The back of a benchtop plasma cleaner carries all its connections. x counts from the centre, to the left as one looks at the back, z from the bench, in mm.

- Frame opening: x ±270, z 50 to 550. Ledges 1.5 deep, M4 threads at x ±260, z 100, 300, 500; welded frame.
- Two 120 mm fans at (165, 460) and (-100, 470), 5 mm screws on a 105 square; keep fingers out.
- Generator, 398 wide, z 69 to 202 over its screw heads, slides out here. Its cover: press-in nuts, hole 5.4, on 424 × 120 about (0, 137).
- Mains sockets at (205, 345) and (135, 345): cut-out 28 × 32, press-in nuts, hole 4.2, 40 apart.
- Earth screw M5 at (232, 305). Earth tab welded on inside at (-190, 528); its lead earths the frame.
- Gas unions M12 at (85, 269) and (205, 269).
- Pump flange, 30 across, at (-31.1, 286); four M4 screws on a 44 circle, at 45°.
- Cable posts, M4, at (175, 380) and (90, 445).
- 100 a year.

With so many openings, this is a job for the laser: every hole comes from one program and costs seconds. The panel is 1.5 mm steel, 538 × 498, so it lies flush on the ledges with 1 mm of gap all round. Upper and lower edges are folded in by 12 mm to stiffen it; the sides lie on the ledges. Powder coat protects it, but it also insulates, and the protective earth runs through this panel. So the coat is masked off the earth tab, and on the inside in a circle of 12 mm round the earth screw's hole.

Each fan has 34 slots of 44 × 4 mm at 6 mm pitch. They open about 59 cm² and are too narrow for a finger.

The generator's opening is 404 × 138, which leaves 3 mm or more at the sides and above, and 1 mm under the lowest screw heads. The frame screws get 5 mm holes, because a welded frame is less exact than the sheet. The pump flange passes through 33 mm, and its M4 screws through 5.5, so that the pump line can find its own place.

The part in build123d (millimetres):

```python
"""Rear panel. The origin is the middle of its outer face, 300 above the bench; y points up, z out of the cabinet, and x against the brief's x."""

from functools import cache
from math import cos, radians, sin
from build123d import *

UP, DOWN, FRONT, BACK, LEFT, RIGHT = (0, 0, 1), (0, 0, -1), (0, -1, 0), (0, 1, 0), (-1, 0, 0), (1, 0, 0)
CENTRE = [(0, 0)]
BOTH = (-1, 1)
M2, M3, M4, M5, M6 = 2, 3, 4, 5, 6
CLEAR = {M2: 2.4, M3: 3.4, M4: 4.5, M5: 5.5, M6: 6.6}
LOOSE = {M3: 3.8, M4: 5, M5: 6}  # where a bend or a weld lies between the holes
CLINCH = {M3: (4.2, 6.3, 1.5), M4: (5.4, 7.9, 2), M5: (6.4, 8.7, 2)}  # hole, body, height
CUT_OUT_R = 1
PANEL_PLAY = 0.3
WIDTH = 600
HEIGHT = 560
FOOT_H = 20
TUBE = 30
MID_Z = FOOT_H + HEIGHT / 2
OPEN_W = WIDTH - 2 * TUBE
OPEN_H = HEIGHT - 2 * TUBE
SHEET, PANEL_GAP = 1.5, 1
PANEL_LIP = 12
LEDGE_W = 20
LEDGE_HOLES = (-200, 0, 200)
LEDGE_X = (OPEN_W - LEDGE_W) / 2
SLOT_L, SLOT_W, SLOT_PITCH, SLOT_STEP = 40, 4, 9, 46  # air slots
CHAMBER_X, CHAMBER_Z = -115, 382
PUMP_PORT = (0, -96)
KF_WEB = 3.9
KF_LEG = 40
BULKHEAD_CIRCLE = 44
BULKHEAD_HOLE = 33
PUMP_Z = CHAMBER_Z + PUMP_PORT[1]
PUMP_X = CHAMBER_X + 2 * KF_LEG + KF_WEB
CONSOLE_X = 145
METER_X = [CONSOLE_X + 60 * s for s in BOTH]
UNION_THREAD = 12
UNION_Z = 269
REAR_POSTS = [(175, 380), (90, 445)]
FAN_AT = (165, 460)
FAN_SCREWS = 105
CHAMBER_FAN_AT = (-100, 470)  # this fan blows room air into the cabinet
FAN_SLOTS = (2, 17, 44, 6)
INLET_AT, OUTLET_AT, EARTH_AT, SOCKET_HOLE, SOCKET_SCREWS = (205, 345), (135, 345), (232, 305), (28, 32), 40
HATCH_HOLE = (404, 138)
HATCH_AT = (0, 137)
HATCH_SCREWS = (424, 120)
HATCH_R = 4


def facing(point, way=UP, across=None):
    """A plane through point that looks along way; on upright planes y points up."""
    return Plane(point, across or {BACK: LEFT, RIGHT: BACK, LEFT: FRONT}.get(way, RIGHT), way)


def corners(w, h, middle=(0, 0)):
    return [(middle[0] + i * w / 2, middle[1] + j * h / 2) for i in BOTH for j in BOTH]


def pair(w, middle=(0, 0)):
    return [(middle[0] + i * w / 2, middle[1]) for i in BOTH]


def bolt_circle(d, count, start=0):
    return [(d / 2 * cos(a), d / 2 * sin(a)) for a in (radians(start + 360 * k / count) for k in range(count))]


def grid(step_x, step_y, columns, rows, middle=(0, 0)):
    return [(middle[0] + (i - (columns - 1) / 2) * step_x, middle[1] + (j - (rows - 1) / 2) * step_y) for i in range(columns) for j in range(rows)]


def discs(d, places=CENTRE):
    with BuildSketch() as sketch:
        with Locations(*places):
            Circle(d / 2)
    return sketch.sketch


def oblongs(w, h, places=CENTRE, r=0):
    with BuildSketch() as sketch:
        with Locations(*places):
            RectangleRounded(w, h, r) if r else Rectangle(w, h)
    return sketch.sketch


def slots(length, width, places=CENTRE, angle=0):
    with BuildSketch() as sketch:
        with Locations(*places):
            SlotOverall(length, width, rotation=angle)
    return sketch.sketch


def air_slots(middle, columns, rows, length=SLOT_L, pitch=SLOT_PITCH):
    return slots(length, SLOT_W, grid(length + SLOT_STEP - SLOT_L, pitch, columns, rows, middle))


def folded(points, t, r=None):
    """The section of a sheet with square bends of inside radius r; the metal lies left of the line through points."""
    line = [Vector(p) for p in points]
    lefts = [Vector(a.Y - b.Y, b.X - a.X).normalized() * t for a, b in zip(line, line[1:])]
    shifts = [lefts[0], *(a + b for a, b in zip(lefts, lefts[1:])), lefts[-1]]
    other = [p + s for p, s in zip(line, shifts)]
    with BuildSketch() as sketch:
        Polygon(*[(p.X, p.Y) for p in line + other[::-1]], align=None)
        for k in range(1, len(line) - 1):
            inner, outer = (other[k], line[k]) if lefts[k - 1].cross(lefts[k]).Z > 0 else (line[k], other[k])
            fillet(sketch.vertices().sort_by_distance(inner)[0], r or t)
            fillet(sketch.vertices().sort_by_distance(outer)[0], (r or t) + t)
    return sketch.sketch


def pierce(sketch, plane=Plane.XY):
    """Cuts the sketch right through the piece that is being built."""
    extrude(plane * sketch, WIDTH, both=True, mode=Mode.SUBTRACT)


BULKHEAD_SCREWS = bolt_circle(BULKHEAD_CIRCLE, 4, 45)
SOCKET_NUTS = pair(SOCKET_SCREWS, INLET_AT) + pair(SOCKET_SCREWS, OUTLET_AT)
HATCH_NUTS = corners(*HATCH_SCREWS, HATCH_AT)
GAS_INLETS = [(x, UNION_Z) for x in METER_X]


def panel(opening_w, opening_h):
    """A panel for that opening in the frame: its face on z = 0, its upper and lower edges folded back."""
    w, h = opening_w / 2 - PANEL_GAP, opening_h / 2 - PANEL_GAP
    with BuildPart() as part:
        extrude(Plane.YZ * folded([(h, -PANEL_LIP), (h, 0), (-h, 0), (-h, -PANEL_LIP)], SHEET), w, both=True)
    return part.part


@cache
def make_rear_panel():
    sheet = facing((0, -MID_Z, 0), DOWN, LEFT)  # the product's x and z
    with BuildPart() as part:
        add(panel(OPEN_W, OPEN_H))
        pierce(discs(LOOSE[M4], [(LEDGE_X * s, z) for s in BOTH for z in LEDGE_HOLES]))
        for fan in (FAN_AT, CHAMBER_FAN_AT):
            pierce(air_slots(fan, *FAN_SLOTS), sheet)
            pierce(discs(CLEAR[M5], corners(FAN_SCREWS, FAN_SCREWS, fan)), sheet)
        pierce(oblongs(*HATCH_HOLE, [HATCH_AT], HATCH_R), sheet)
        pierce(discs(CLINCH[M4][0], HATCH_NUTS), sheet)
        pierce(oblongs(*SOCKET_HOLE, [INLET_AT, OUTLET_AT], CUT_OUT_R), sheet)
        pierce(discs(CLINCH[M3][0], SOCKET_NUTS), sheet)
        pierce(discs(CLEAR[M5], [EARTH_AT]), sheet)
        pierce(discs(CLEAR[M4], REAR_POSTS), sheet)
        pierce(discs(UNION_THREAD + PANEL_PLAY, GAS_INLETS), sheet)
        pierce(discs(BULKHEAD_HOLE, [(PUMP_X, PUMP_Z)]), sheet)
        pierce(discs(CLEAR[M5], [(PUMP_X + x, PUMP_Z + z) for x, z in BULKHEAD_SCREWS]), sheet)
    return part.part


result = make_rear_panel()
```
